- One of two identical, opposed pistons in a Ø52 bore. Each drives a roller in a forked yoke on a cross shaft; stroke 30 mm.
- Datum: inner face z 0, outward positive, on the bore's axis.
- Roller Ø8.35 x 15 on a Ø5 x 28 pin, parallel to the shaft, 15 off the axis at z -45.
- Yoke between: forks 10 thick, radius 25; hub Ø27 x 14.
- Slides along one side of two guide blocks, 19.6 wide, above and below the hub.
- Carries two pads, 24 long, between it and the bore behind the pin, seated at radius 24, each with a Ø4.9 peg in an end of the pin's hole; an O-ring 45.7 x 3.5; a guide ring 49 inside, 3 wide.
- Closed: stops on the other piston, inner faces 58.4 apart. Open: stops on a Ø9.5 screw head at z 6.
- Some carry a spring seat at z 13, Ø40 spigot, 840 N.
- Thrust 1,700 N at 8 bar, a million cycles.
- 20,000 a year.

Head and arm are one A380 die casting. 20,000 a year carry the tool, and only the working faces are cut: the head and the pads' seat are turned, the sliding track milled and the pin's hole reamed.

The arm has two prongs that straddle the yoke, tied at the back by a web. The web ends in an arch of 8 mm radius, clear of the forks. A 2 mm fillet joins the prongs to the head, where the load reverses.

For the closed stop each arm is 63.9 long. Its nose passes the other piston's face and bottoms in a nest 5.5 deep, so no extra stop is needed.

The head's back is hollow, with a 4 mm crown. The open stop's screw works inside it on a central anvil, and the rim takes the spring seat. The O-ring's groove, 45.8 at its root, gives 11% squeeze.

The pin's hole leaves 2.6 mm to the track. That wall and the arm's root are the places to watch in a life test.

The model, in CadQuery:

```python
"""Piston."""

from math import radians, sqrt, tan
import cadquery as cq

MOUTH = 0.3  # chamfer of small edges
LEAD_IN = 0.5
BORE = 52
CRANK = 15  # from the shaft to each roller's line
SWING = 90
OVERTRAVEL = 1.5  # past closed, for the play that a seating valve takes up
PISTON_IN = 30  # from the shaft to a piston's face, valve closed
OVERRUN = CRANK * (tan(radians(SWING / 2 + OVERTRAVEL)) - 1)
PISTON_HOME = PISTON_IN - OVERRUN
PIN_D = 5
SLEEVE_W = 19.6  # the sleeves are the two guide blocks
SLEEVE_PLAY = 0.1
HEAD_D, HEAD_L, CROWN_T = BORE - 0.6, 13, 4
POCKET_R, POCKET_DRAFT = 19.8, 3
ANVIL_D, ANVIL_Z = 12, 6
GUIDE_Z = 1.5
GUIDE_GROOVE_W = 3.2
GUIDE_ROOT_D = BORE - 3
SEAL_Z, SEAL_GROOVE_W, SEAL_ROOT_D = 6.3, 4.7, BORE - 6.2  # a pneumatic groove, with 11% squeeze
NEST_R, NEST_X, NEST_L, NEST_BACK_X, NEST_BACK_L = 21.2, 8.6, 5.5, 6.6, 5  # recess in the face for the other piston's nose
NOSE_R, NOSE_L = 20, NEST_L + 0.5
ARM_L, PIN_Z = 2 * PISTON_HOME + NEST_L, -(PISTON_IN + CRANK)
ARM_ROOT, ARM_TIP = (25.2, 8.5, 7, 16.5), (24.4, 9.4, 8.3, 15.7)  # back radius, inner face, half gap, half height
WEB_L, WEB_ARCH_R, WEB_X, WEB_DRAFT, FLARE, FLARE_L = 29, 8, 19.3, 2, 1.5, 4
ARM_ROOT_R, WEB_FILLET = 2, 2.5
ARM_CORE_Y, ARM_CORE_W, PIN_BOSS_L, ARM_RIB_W = 10.5, 3, 11, 5
TRACK_X, TRACK_FROM = SLEEVE_W / 2 + SLEEVE_PLAY, -10  # the track lies a full pin diameter from the pin's centre
PIN_MOUTH_Y = ARM_ROOT[3] + (ARM_TIP[3] - ARM_ROOT[3]) * (-PIN_Z - FLARE_L) / (ARM_L - FLARE_L)
PIN_SPOT = 0.3  # lead-in of the pin's hole
PAD_L = 24
PAD_SEAT_R = BORE / 2 - 2
PAD_SEAT_Z = PIN_Z + PAD_L / 2 + LEAD_IN


def slope(length, angle):
    return length * tan(radians(angle))


def half_section(*corners):
    """A face to revolve about Z, from corners (r, z) or (r, z, fillet)."""
    points = [c[:2] for c in corners]
    section = cq.Sketch().polygon([*points, points[0]])
    for r, z, radius in (c for c in corners if len(c) == 3):
        section = section.reset().vertices(cq.selectors.NearestToPointSelector((r, z, 0))).fillet(radius)
    return cq.Workplane("XZ").placeSketch(section.reset())


def arm_section(z, back, face, y0, y1):
    """A prong or the web between the prongs: round at the back, flat toward the shaft."""
    rim = [(-sqrt(back**2 - y**2), y) for y in (y1, (y0 + y1) / 2, y0)]
    return (
        cq.Workplane("XY", origin=(0, 0, z))
        .moveTo(*rim[2])
        .lineTo(-face, y0)
        .lineTo(-face, y1)
        .lineTo(*rim[0])
        .threePointArc(rim[1], rim[2])
        .close()
        .val()
    )


def prong_cores():
    """What a slide takes out of the upper prong: three pockets, with a rib where the sleeve bears hardest, and a lead for the pin's drill."""
    rib, boss = ARM_RIB_W / 2, PIN_BOSS_L / 2
    cores = cq.Workplane(cq.Plane(origin=(0, ARM_CORE_Y, 0), xDir=(0, 0, 1), normal=(0, 1, 0)))
    for near, far in ((-2, rib - PISTON_IN), (-rib - PISTON_IN, PIN_Z + boss), (PIN_Z - boss, NOSE_L + 2.2 - ARM_L)):
        cores = cores.moveTo((near + far) / 2, -CRANK).slot2D(near - far, ARM_CORE_W)
    return (
        cores.moveTo(PIN_Z, -CRANK)
        .circle(ARM_CORE_W / 2)
        .extrude(ARM_ROOT[3] + FLARE + 1 - ARM_CORE_Y, taper=-4)
        .edges("<Y")
        .fillet(0.8)
    )


def piston_arm():
    """As cast: two prongs that straddle the yoke, and the web that braces their backs as far as the yoke allows."""
    back, face, gap, height = ARM_ROOT
    prong = cq.Solid.makeLoft(
        [arm_section(0, back + 0.1, face - FLARE, gap - FLARE, height + FLARE), arm_section(-FLARE_L, *ARM_ROOT), arm_section(-ARM_L, *ARM_TIP)],
        True,
    )
    nose = half_section((NOSE_R - slope(NOSE_L, 2), -ARM_L), (BORE / 2, -ARM_L), (BORE / 2, NOSE_L - ARM_L), (NOSE_R, NOSE_L - ARM_L, 0.5)).revolve()
    prongs = cq.Workplane(obj=prong).cut(prong_cores()).cut(nose).mirror("XZ", union=True)

    span, end = ARM_TIP[2], WEB_L + WEB_ARCH_R
    web = cq.Solid.makeLoft(
        [arm_section(0, back - 0.3, WEB_X, -span, span), arm_section(-end, back - 1, WEB_X + slope(end, WEB_DRAFT), -span, span)],
        True,
    )
    arm = (
        prongs.union(cq.Workplane(obj=web))
        .faces(cq.selectors.NearestToPointSelector((-WEB_X, 0, -end / 2)))
        .edges()
        .filter(lambda edge: abs(edge.Center().y) > 1)
        .fillet(WEB_FILLET)
    )
    # The web ends in an arch that runs out into the prongs, which the pads wedge toward each other
    arch = cq.Workplane("YZ", origin=(0, 0, -end)).circle(WEB_ARCH_R).extrude(BORE / 2, both=True)
    crown = cq.Workplane("XY").circle(BORE).extrude(CROWN_T)
    return (
        arm.cut(arch)
        .union(prongs)
        .union(crown)
        .edges()
        .filter(lambda edge: edge.geomType() == "LINE" and abs(edge.Center().z) < 1e-4 and edge.Center().x > -WEB_X - 1)
        .fillet(ARM_ROOT_R)
        .cut(crown)
    )


def piston_pocket(rim, anvil):
    """Corners of the cored back of the head, from its rim in to the anvil that meets the stop."""
    return [(POCKET_R + slope(rim - CROWN_T, POCKET_DRAFT), rim), (POCKET_R, CROWN_T, 1.5), (ANVIL_D / 2, CROWN_T, 1),
            (ANVIL_D / 2 - slope(anvil - CROWN_T, 10), anvil), (0, anvil)]


def nest_block(z, r, x, length):
    """A drafted segment of a disc, beyond x."""
    y = sqrt(r**2 - x**2)
    segment = (
        cq.Sketch()
        .arc((x, -y), (r, 0), (x, y))
        .segment((x, y), (x, -y))
        .assemble()
        .reset()
        .vertices()
        .fillet(1.5)
        .reset()
    )
    return cq.Workplane("XY", origin=(0, 0, z)).placeSketch(segment).extrude(length, taper=POCKET_DRAFT)


def nested_head(section):
    """A piston's head from its half section, with the nest in its face and the floor that closes the nest behind."""
    return (
        section.revolve()
        .union(nest_block(CROWN_T, NEST_R + 0.5, NEST_BACK_X, NEST_BACK_L))
        .cut(nest_block(0, NEST_R, NEST_X, NEST_L))
        .faces(cq.selectors.NearestToPointSelector((CRANK, 0, NEST_L)))
        .edges()
        .fillet(0.6)
    )


r = HEAD_D / 2
piston = nested_head(
    half_section((0, 0), (r - MOUTH, 0), (r, MOUTH), (r, HEAD_L - LEAD_IN), (r - LEAD_IN, HEAD_L), *piston_pocket(HEAD_L, ANVIL_Z))
).union(piston_arm())

# Grooves for the guide ring and the O-ring, and the pads' seat
for root, z, width in ((GUIDE_ROOT_D / 2, GUIDE_Z, GUIDE_GROOVE_W), (SEAL_ROOT_D / 2, SEAL_Z, SEAL_GROOVE_W), (PAD_SEAT_R, -ARM_L, ARM_L + PAD_SEAT_Z)):
    piston = piston.cut(half_section((root, z), (BORE / 2, z), (BORE / 2, z + width), (root, z + width)).revolve())

# The track that slides on the sleeves, with a lead-in at the nose; its end pushes them in at assembly
track = (
    cq.Workplane("XZ")
    .polyline([(0, TRACK_FROM), (-TRACK_X, TRACK_FROM), (-TRACK_X, MOUTH - ARM_L), (-TRACK_X - MOUTH, -ARM_L), (0, -ARM_L)])
    .close()
    .extrude(BORE / 2, both=True)
)

# H7 for the m6 pin, which a thumb press seats against the lower pad's peg
pin_hole = cq.Workplane("XZ", origin=(-CRANK, 0, PIN_Z)).circle(PIN_D / 2).extrude(BORE / 2, both=True)
pin_spot = cq.Solid.makeCone(
    PIN_D / 2, PIN_D / 2 + 2 * PIN_SPOT, 2 * PIN_SPOT, cq.Vector(-CRANK, PIN_MOUTH_Y - PIN_SPOT, PIN_Z), cq.Vector(0, 1, 0)
)

result = piston.cut(track).cut(pin_hole).cut(cq.Workplane(obj=pin_spot))
```
